At the back of a 48 V warehouse vehicle, one piece is to carry the charging contacts and, above them, a small service panel. 150 a year. Heights are from the floor plate, widths from the middle.

- The mounting face stands 16 mm behind two M5 threads in the floor plate, at ±48 mm.
- Contacts: an insulating block, 120 × 56 mm, centred 85 mm up, with two M5 threads 32 mm apart, one above the other. Its live terminals come through at ±32 mm and reach 12.4 mm from their centres. They need 1.5 mm of air.
- Panel parts, 157 mm up: a breaker at -50 (neck 15 × 27 mm, M3 threads 21 mm above and below), a 19 mm fuse holder at -17, a 22 mm socket at 17 and a 22 mm button at 51.
- The shell's window for them is 140 × 56 mm.
- A hand may push on the panel with 100 N.

Everything sits in one upright plane, so a single folded sheet carries it all, and every opening comes from the same laser program. I choose 5052 aluminium, 3 mm thick, which folds well and needs no coating indoors.

The upright is 160 mm wide and 193 mm high, so it closes the shell's window from behind with 10 mm to spare on each side. The foot is 23.5 mm deep.

A push of 100 N on the panel bends the sheet most at the fold: 100 × 155 / (160 × 3² / 6) = 65 N/mm², about a third of this alloy's yield.

The live terminals pass through 30 mm holes. Holes of 28 mm would leave 1.6 mm of air at their farthest point when the block sits dead centre. Its M5 screws have 0.25 mm of play in their 5.5 mm holes, which lets the block shift and tilt. The screws sit 16 mm from its middle and the terminals 32 mm, so tilt counts double there, and a terminal can move up to 0.25 × √(1² + 2²) = 0.56 mm. In 28 mm holes the air could shrink to 14 - 12.4 - 0.56 = 1.04 mm, 0.46 mm short of the need. The 30 mm holes leave at least 15 - 12.4 - 0.56 = 2.04 mm. The panel has a 16 × 28 mm window for the breaker and round holes of 19.3 and 22.3 mm for the rest. Each part is held by its own nut or screws.

CAD program (FreeCAD, mm):

```python
"""Charge bracket. z = 0 is the ground, 33 mm below the top of the floor plate; x points forward from the vehicle's middle, y to the left."""

import FreeCAD as App
import Part
from FreeCAD import Vector

BASE_Z = 25
BASE_T = 8
BASE_TOP = BASE_Z + BASE_T
CHARGE_X = -452
CHARGE_Z = 118
CONTACT_Y = 32
CHARGE_PITCH = 32
CHARGE_FOOT = [(-436, -48), (-436, 48)]
REAR_Z, REAR_W, REAR_H = 190, 140, 56  # the rear panel, above the charge contacts
BREAKER_Y = -50
FUSE_Y = -17
INLET_Y = 17
RELEASE_Y = 51
BREAKER_PITCH = 42
CLEAR = {3: 3.4, 4: 4.5, 5: 5.5, 6: 6.6, 8: 9}
X, Z = Vector(1, 0, 0), Vector(0, 0, 1)


def shifted(points, dx, dy=0):
    return [(x + dx, y + dy) for x, y in points]


def folded(t, x0, x1, z0, z1, width):
    """A bent strip with its foot along x and its back along z; the inside radius is one thickness."""
    points = [(x0, z0), (x1, z0), (x1, z0 + t), (x0 + t, z0 + t), (x0 + t, z1), (x0, z1), (x0, z0)]
    profile = Part.makePolygon([Vector(x, -width / 2, z) for x, z in points])
    strip = Part.Face(profile).extrude(Vector(0, width, 0))
    for radius, corner in ((2 * t, Vector(x0, 0, z0)), (t, Vector(x0 + t, 0, z0 + t))):
        bend = [e for e in strip.Edges if e.CenterOfMass.distanceToPoint(corner) < 0.01]
        strip = strip.makeFillet(radius, bend)
    return strip


def pane(width, height, radius, y, z):
    """A cutter with rounded corners, through the upright plate."""
    box = Part.makeBox(5, width, height, Vector(CHARGE_X - 1, y - width / 2, z - height / 2))
    return box.makeFillet(radius, [e for e in box.Edges if e.BoundBox.XLength > 1])


def holes(d, points):
    """Cutters down through the foot."""
    return [Part.makeCylinder(d / 2, 5, Vector(x, y, BASE_TOP - 1), Z) for x, y in points]


def cross_holes(d, places):
    """Cutters through the upright plate at each (y, z)."""
    return [Part.makeCylinder(d / 2, 5, Vector(CHARGE_X - 1, y, z), X) for y, z in places]


CHARGE_SCREWS = [(0, CHARGE_Z + s * CHARGE_PITCH / 2) for s in (-1, 1)]
BREAKER_SCREWS = [(0, s * BREAKER_PITCH / 2) for s in (-1, 1)]


def make_charge_bracket():
    """It carries the charge contacts and, above them, the rear panel."""
    bracket = folded(3, CHARGE_X, CHARGE_X + 23.5, BASE_TOP, REAR_Z + REAR_H / 2 + 8, REAR_W + 20)
    cutters = holes(CLEAR[5], CHARGE_FOOT)
    cutters += cross_holes(CLEAR[5], CHARGE_SCREWS)
    cutters += cross_holes(30, [(s * CONTACT_Y, CHARGE_Z) for s in (-1, 1)])  # air round the live terminals, wherever the block's screws let it sit
    cutters += cross_holes(22.3, [(y, REAR_Z) for y in (INLET_Y, RELEASE_Y)])
    cutters += cross_holes(19.3, [(FUSE_Y, REAR_Z)])
    cutters.append(pane(16, 28, 1, BREAKER_Y, REAR_Z))
    cutters += cross_holes(CLEAR[3], shifted(BREAKER_SCREWS, BREAKER_Y, REAR_Z))
    return bracket.cut(cutters)


result = make_charge_bracket()
Part.show(result)
```
